When a robot's upper arm leans back too far, a rubber buffer on the arm must meet something solid on the fixed shoulder housing. The housing is a steel tube 393.7 mm across; measure from its axis and from its machined end. In front of that end sits a reducer flange, 395 mm across and 30 mm thick, with a 3 mm cover, and nothing may touch it. The buffer is 50 mm across and moves round the housing; its centre runs at 232 mm radius, 9 mm in front of the end. It takes 0.33 kJ in 22 mm, so it pushes with about 30 kN. The arm's wall passes 57 mm in front of the end. Yearly need: 120.

The buffer arrives in front of the housing's end, where there is only the reducer, so the lug has to stand on the housing and reach forward over the flange. I cut it by plasma from 38.1 mm S235 plate and weld it on.

The root is 91 mm long and starts 8 mm behind the machined end, clear of the seat. The nose runs 34 mm in front of the end and passes 7 mm above the reducer's flange. Its face is 50 mm wide and ends at 257 mm radius, so it backs the whole buffer. A slope leads from the nose down to the far end of the root.

The push acts 35 mm above the root and 63 mm to one side of its middle. That gives about 48 MPa in bending and 57 MPa in twist, or 110 MPa together, under half the yield strength of S235.

The part in CadQuery (millimetres):

```python
"""Shoulder lug. x runs outward from the shoulder's axis, y across the arm and on into the housing, whose machined end lies at y = 41."""

import cadquery as cq

PLATE_38 = 38.1
HOUSING_D = 393.7
BOSS_NEAR = -175
BOSS_FAR = -10
UPPER_TUBE = (254, 152.4, 7.938)
UPPER_Y = (BOSS_NEAR + BOSS_FAR) / 2
UPPER_WALL_Y = UPPER_Y + UPPER_TUBE[1] / 2
BUFFER = (50, 45)
BUFFER_HIGH = 48
LEAN_RADIUS = 232
SHOULDER_LUG = (49, 140)
SHOULDER_LUG_GAP = 8
SHOULDER_LUG_TIP = UPPER_WALL_Y + BUFFER_HIGH - BUFFER[0] / 2

(near, far), root = SHOULDER_LUG, HOUSING_D / 2
under, top, tip = root + SHOULDER_LUG_GAP, LEAN_RADIUS + BUFFER[0] / 2, SHOULDER_LUG_TIP

result = (
    cq.Workplane("XY")
    .polyline([
        (root, near),
        (under, near),
        (under, tip),
        (top, tip),
        (top, tip + BUFFER[0]),
        (under, far),
        (root, far),
    ])
    .close()
    .extrude(PLATE_38)
)
```
